- Job: upright side of a small robot's frame. It joins a deck below to a bar above, while the drive to the wheel passes through it.
- Datum: the axle; y fore and aft, z up.
- Deck: two tabs, 9.8 × 3 mm and 3 mm long, centred at y = ±10.5, z = −12.7.
- Top bar: one tab of the same size at y = 0, z = 21.
- Drive bar on the axle: 6 × 6.5 mm where it turns inside the plate. Its 8 × 6.5 mm end has to pass through when it is fitted.
- Load: 10.4 N down from the top bar when the switch is pressed.
- Room: nothing farther than 42 mm from the axle, or it may touch the floor as the body swings.
- Left and right are both needed, 500 a year in all.

The three tabs and the drive bar set the layout; the outline only has to join them. It is symmetrical fore and aft, so one laser-cut shape in 3 mm MDF serves both sides.

Below, a skirt 41 mm wide leaves 5 mm of board beyond each deck slot. Above, a post 21 mm wide rises to z = 25.5 and leaves 3 mm over the top bar's slot. A 7.5 mm cove joins post and skirt, so that the inner corner doesn't start a crack.

The opening is 15 mm across, centred 2 mm above the axle. Its closest edge is 5.5 mm from the axle. The turning bar reaches 4.4 mm, which leaves 1 mm, and the 8 × 6.5 mm end reaches 5.2 mm and still passes.

Beside the opening only two strips of 3 × 3 mm remain. They carry 10.4 N at 0.6 MPa, which MDF takes easily. The slots are 10 × 3.05 mm, for a glued fit.

The model, in CadQuery:

```python
"""Side plate, drawn flat from the axle: x here is the brief's y, y here is its z, and the thickness runs along z."""

import cadquery as cq

T = 3
SLOT_W = T + 0.05  # snug on the sheet; the laser's offset is set for each batch
TAB_L = 10
BOX_H = 22.4
DECK_Z = -BOX_H / 2  # the deck's top
DECK_TAB_Y = 10.5
POST_W, POST_TOP, POST_R = 21, 25.5, 2
SKIRT_W, SKIRT_BOTTOM, SKIRT_R = 41, -24, 5
LEDGE_IN, LEDGE_OUT, LEDGE_COVE, LEDGE_R = -5.5, -7.5, 7.5, 2.5
OPENING_D, OPENING_Z = 15, 2
BAR_Z = 22.5


def corners_at(x, y):
    """The two corners nearest to (x, y) and (-x, y)."""
    right, left = [cq.selectors.NearestToPointSelector((side * x, y, T / 2)) for side in (1, -1)]
    return right + left


half = [(SKIRT_W / 2, SKIRT_BOTTOM), (SKIRT_W / 2, LEDGE_OUT), (POST_W / 2, LEDGE_IN), (POST_W / 2, POST_TOP)]
plate = cq.Workplane("XY").polyline(half + [(-x, y) for x, y in reversed(half)]).close().extrude(T)
for corner, radius in zip(half, (SKIRT_R, LEDGE_R, LEDGE_COVE, POST_R)):
    plate = plate.edges(corners_at(*corner)).fillet(radius)

opening = cq.Workplane("XY").moveTo(0, OPENING_Z).circle(OPENING_D / 2).extrude(T)
slots = (
    cq.Workplane("XY")
    .pushPoints([(0, BAR_Z - T / 2), (-DECK_TAB_Y, DECK_Z - T / 2), (DECK_TAB_Y, DECK_Z - T / 2)])
    .rect(TAB_L, SLOT_W)
    .extrude(T)
)

result = plate.cut(opening).cut(slots)
```
